The mouth of a water cannon's nozzle gets knocked against branches and garage doors. This part protects it, and also breaks the water into fog. Zero is its rear seat on the sliding sleeve, positive forward (mm).

- Sleeve: spigot 64 across from 0 to 22.
- Metal ring: 56 across from 22 to 33, then a flange 61 across from 33 to 39, which holds the part on the sleeve.
- With the sleeve fully back, a cone of water passes outward at 53 degrees to the axis. Its rear surface is at 42.2 where the radius is 31. This sheet must be cut into by 1 to 2, evenly all round, and pass freely beyond.
- With the sleeve forward the water does not touch the part.
- Sun, frost, pond water.

500 a year.

EPDM stands sun, frost and water, and gives way to a knock. One moulded piece does both jobs.

An inward lip fills the 11 mm between spigot and flange and holds the part. Both bores are moulded 2 % small, so the rubber grips sleeve and ring.

Twenty-four radial teeth stand inside the mouth. Their tops lie at 44 mm, and their inner ends cut about 1.7 mm into the sheet, measured along the axis. They widen outward from 1.6 to 4.4 mm, which keeps them stiff at the root. Outside them the rim opens to 83 mm and stays behind the sheet.

The body is 95 mm across, far outside the 61 mm ring, so a knock meets rubber first. The front edge is 49 mm high at the sides and 44.5 mm at top and bottom. Eighteen shallow panels run round the outside. They are closed at their ends, so the mould needs a split ring there.

CAD program (build123d, mm):

```python
"""Bumper. z = 0 at its rear face."""

from build123d import *

BUMPER_AT = 274
SLEEVE_END = 296
RING_END = 313
SLEEVE_NOSE_D = 64
RING_M = 56
RING_D = 61
RING_T = 6
BUMPER_D, BUMPER_RIM_D, BUMPER_BAND_D, BUMPER_BAND, BUMPER_CONE, BUMPER_LOW, BUMPER_HIGH, BUMPER_MOUTH = 95, 91, 72, 10, 19, 44.5, 49, 83
BUMPER_STRETCH = 1.02                     # it is pulled over sleeve and front ring
FLUTES, FLUTE_W, FLUTE_FLOOR_D, FLUTE_MARGIN = 18, 12, 90, 4.5
FOG_TEETH, FOG_TOOTH_W, FOG_TOOTH_TOP = 24, (1.6, 4.4), 44


def turn(outline, plane=Plane.XY, mode=Mode.ADD):
    """Revolves a closed outline of (diameter, z) about the plane's z axis."""
    with BuildSketch(Plane(plane.origin, x_dir=plane.x_dir, z_dir=-plane.y_dir), mode=Mode.PRIVATE) as half:
        Polygon(*[(d / 2, z) for d, z in outline], align=None)
    revolve(half.sketch, Axis(plane.origin, plane.z_dir), mode=mode)


def solid_of(outline):
    """Closes an outline on its axis."""
    return [(0, outline[0][1]), *outline, (0, outline[-1][1])]


def rod(d, z0, z1, plane=Plane.XY, mode=Mode.ADD):
    turn(solid_of([(d, z0), (d, z1)]), plane, mode)


RING_FLANGE = RING_END - RING_T
BUMPER_LIP = (SLEEVE_END - BUMPER_AT, RING_FLANGE - BUMPER_AT)


def saddle(low):
    """Cuts down to this height at top and bottom of the mouth, and leaves a horn at each side."""
    rise = BUMPER_HIGH - BUMPER_LOW
    radius = ((BUMPER_RIM_D / 2) ** 2 + rise ** 2) / (2 * rise)
    rod(2 * radius, -BUMPER_D, BUMPER_D, Plane((0, 0, low + radius), x_dir=(1, 0, 0), z_dir=(0, 1, 0)), Mode.SUBTRACT)


bore, lip = round(SLEEVE_NOSE_D / BUMPER_STRETCH, 1), round(RING_M / BUMPER_STRETCH, 1)
with BuildPart(mode=Mode.PRIVATE) as flutes:
    with BuildSketch(Plane.XY.offset(BUMPER_CONE + 3)):
        with PolarLocations(FLUTE_FLOOR_D / 2 + 3, FLUTES):
            RectangleRounded(6, FLUTE_W, 1.5)
    extrude(amount=BUMPER_HIGH - BUMPER_CONE)
    saddle(BUMPER_LOW - FLUTE_MARGIN)
with BuildPart() as bumper:
    turn([(bore, 0), (BUMPER_BAND_D - 1, 0), (BUMPER_BAND_D, BUMPER_BAND), (BUMPER_D - 3, BUMPER_CONE - 2), (BUMPER_D, BUMPER_CONE + 2),
          (BUMPER_RIM_D, BUMPER_HIGH + 1), (BUMPER_MOUTH + 2, BUMPER_HIGH + 1), (BUMPER_MOUTH, BUMPER_LOW - 3),
          (RING_D + 0.2, BUMPER_LIP[1] + 2), (RING_D + 0.2, BUMPER_LIP[1]), (lip, BUMPER_LIP[1]), (lip, BUMPER_LIP[0]), (bore, BUMPER_LIP[0])])
    with BuildSketch(Plane.XY.offset(BUMPER_LIP[1] + 1), mode=Mode.PRIVATE) as teeth:
        ends = list(zip((RING_D / 2 + 0.4, BUMPER_MOUTH / 2 + 1.5), FOG_TOOTH_W))
        with PolarLocations(0, FOG_TEETH):
            Polygon(*[(r, -width / 2) for r, width in ends], *[(r, width / 2) for r, width in ends[::-1]], align=None)
    extrude(teeth.sketch, FOG_TOOTH_TOP - BUMPER_LIP[1] - 1, taper=1)
    add(flutes.part, mode=Mode.SUBTRACT)
    saddle(BUMPER_LOW)

result = bumper.part
```
